This is the upright at each end of a drop tailgate 20 mm thick. Heights count from its foot. A 20 mm high bottom bar meets its side at 0, and a 40 mm high top bar at 268 mm.

A latch of 6 mm plate passes through from outside to inside and swings between 200 and 240 mm; its thumb lever crosses above the upright at 282 mm. The latch's spring presses on the outer face at 159 mm, guided by a curved tang 5 x 6 mm that dips into the upright. A rubber dome with a 6 mm stem plugs into the inner face at 263 mm.

When the gate is open, its outer face rests on a buffer at 108 mm while 470 N presses at 308 mm. The gate stands in the rain; 6,000 uprights are made yearly.

A box tube suits both the bending and the latch, which can pass straight through it. I choose S235, 30 x 20 x 1.5 mm, with the 20 mm side matching the gate's thickness.

At the buffer the load gives 470 x 200 = 94,000 N·mm; over 840 mm³ that is 112 MPa, about half of yield, without help from the gate's panel. At the hole for the spring's tang, 51 mm farther out, less bending meets less metal, and the stress is about the same. The latch slot lies farther out still, where the bending has fallen to about half.

The slot is 7 mm wide, for 6 mm plate, and 40 mm long through both broad walls. The tang's 11 mm hole goes through the outer wall only, and the dome's 6 mm hole through the inner wall only.

The tube is 280 mm long and ends 2 mm below the thumb lever. It is sawn, slotted with a 6 mm cutter, drilled in a jig, and painted with the gate.

The part in CadQuery (millimetres):

```python
"""Gate stile. The origin is at the tube's middle, 140 above its foot, and +Y points to the gate's inner side.
LATCH_Z and PAD_Z count from the gate's hinge line, 12 below the foot; COIL_Z and STILE_SLOT count from LATCH_Z."""

import cadquery as cq

PLATE_T = 6
THIN = 1.5
BAR = 30
LUG_GAP = PLATE_T + 1
LEAF_REACH = 12
GATE_T = 20
STILE_H = 280
PAD_STEM = 6
PAD_Z = 275
LATCH_Z = 216
TANG_HOLE = 11
COIL_Z = -45
STILE_SLOT = (LUG_GAP, -4, 36)
STILE_Z = LEAF_REACH + STILE_H / 2
STILE_HOLES = [(1, PAD_Z - STILE_Z, PAD_STEM), (-1, LATCH_Z + COIL_Z - STILE_Z, TANG_HOLE)]  # in the inner and the outer wall


def box_section(w, h, wall, length):
    outer = cq.Workplane("XY").box(w, h, length).edges("|Z").fillet(2 * wall)
    inner = cq.Workplane("XY").box(w - 2 * wall, h - 2 * wall, length).edges("|Z").fillet(wall)
    return outer.cut(inner)


def slot_at(z, width, low, high):
    """A slot along a tube, in its middle plane."""
    return cq.Workplane("XZ", origin=(0, 0, z + (low + high) / 2)).slot2D(high - low, width, 90)


stile = box_section(BAR, GATE_T, THIN, STILE_H)
stile = stile.cut(slot_at(LATCH_Z - STILE_Z, *STILE_SLOT).extrude(GATE_T / 2, both=True))
for wall, z, d in STILE_HOLES:
    hole = cq.Workplane("XZ", origin=(0, wall * GATE_T / 2, z)).circle(d / 2).extrude(wall * 2 * THIN)
    stile = stile.cut(hole)

result = stile
```
